Each turn of a handwheel must raise or lower a tablet press's weight cam by 0.15 mm, and this part turns the motion of the handwheel's worm into that lift. The steel worm is single-start, right-handed, of module 3 and 36 mm pitch diameter, and passes 48 mm from the part's vertical axis; on that axis runs a steel M24 × 3 screw that cannot turn and travels 6 mm up and down from mid-position. A bracket with 25 mm holes for the screw holds the part from above and below in a window 48 mm high and 72 mm long, with 10 mm corner radii and the worm at mid-height; the screw's load is estimated below 100 N, the drive is greased by hand, and 80 parts are needed a year.

A 3 mm screw pitch divided by 0.15 mm gives 20 teeth. Wheel and nut are one piece, so no joint between them adds play to the setting. It is turned, tapped and hobbed from CuAl10 bronze, which runs on both the steel worm and the steel screw.

The 22 mm wide teeth have a helix of 4.8°, equal to the worm's lead angle of atan(3/36), so the axes can cross at right angles. With less than 100 N on the screw, a plain hobbed wheel is enough and needs no throat.

The hub is 47.9 mm high, which leaves 0.1 mm of play in the window, and is threaded over its full height. Its diameter of 42 mm fits the 52 mm flats between the window's corner radii and clears the worm's thread by 48 − 21 − 21 = 6 mm. It also lies inside the 52.5 mm tooth root, so the hob runs out freely.

The model, in build123d:

```python
"""Fill wheel."""

import math
from build123d import *

ADD = Mode.ADD
CUT = Mode.SUBTRACT
HERE = [Location()]


def sin(angle):
    return math.sin(math.radians(angle))


def cos(angle):
    return math.cos(math.radians(angle))


def tan(angle):
    return math.tan(math.radians(angle))


SMALL_MODULE = 3
SMALL_PITCH_D = 36
FILL_TEETH = 20
FILL_WHEEL_W = 22


def boss(d, z0, z1, at=HERE, mode=ADD):
    """A cylinder from z0 to z1 at each point or place."""
    with Locations(*at), Locations((0, 0, (z0 + z1) / 2)):
        Cylinder(d / 2, abs(z1 - z0), mode=mode)


def bore(d, z0, z1, at=HERE):
    boss(d, z0, z1, at, CUT)


def teeth(module, count, z0, z1, helix=0):
    """A hobbed involute wheel of 20 degrees with a tooth on +x at mid-face, shifted to the size of a spur wheel; the backlash is a tenth of the module."""
    pitch, tip, corner, slope = module * count / 2 / cos(helix), module * (count / 2 + 1), 0.2 * module, tan(20) / cos(helix)
    base, sunk = pitch / math.hypot(1, slope), pitch - tip + 2.25 * module - corner
    half_tooth = math.pi * pitch / 2 / count + (tip - module - pitch) * slope - 0.05 * module
    land = math.pi * pitch / count - half_tooth - (sunk + corner) * slope - corner * tan(35)
    twist = math.degrees((z1 - z0) * tan(helix) / pitch)

    def unrolled(r):
        angle = math.acos(min(base / r, 1))
        return math.tan(angle) - angle

    def root(angle):
        """Radius and half tooth angle on the fillet that the hob's corner leaves."""
        x, y = pitch - sunk - corner * cos(angle), sunk * tan(angle) + corner * sin(angle)
        return math.hypot(x, y), math.pi / count - math.atan2(y, x) - (land - sunk * tan(angle)) / pitch

    def point(r, half, k, side):
        angle = 360 * k / count + side * math.degrees(half) - twist / 2
        return Vector(r * cos(angle), r * sin(angle), z0)

    foot, edges = [root(angle) for angle in (0, 25, 45, 60, 70)], []
    radii = [foot[-1][0] + (tip - foot[-1][0]) * f for f in (0.15, 0.4, 0.7, 1)]
    flank = foot[-1:] + [(r, half_tooth / pitch + unrolled(pitch) - unrolled(r)) for r in radii]
    for k in range(count):
        edges += [Edge.make_spline([point(*p, k, side) for p in curve]) for curve in (foot, flank) for side in (-1, 1)]
        edges += [Edge.make_line(point(*flank[-1], k, -1), point(*flank[-1], k, 1)), Edge.make_line(point(*foot[0], k, 1), point(*foot[0], k + 1, -1))]
    face, rise = Face(Wire(edges)), Vector(0, 0, z1 - z0)
    add(Solid.extrude_linear_with_rotation(face, (0, 0, z0), rise, twist) if helix else Solid.extrude(face, rise))


def lead_angle(module, pitch_d):
    return math.degrees(math.atan(module / pitch_d))


with BuildPart() as p:
    teeth(SMALL_MODULE, FILL_TEETH, -FILL_WHEEL_W / 2, FILL_WHEEL_W / 2, lead_angle(SMALL_MODULE, SMALL_PITCH_D))
    boss(42, -23.95, 23.95)
    bore(24, -24, 24)

result = p.part
```
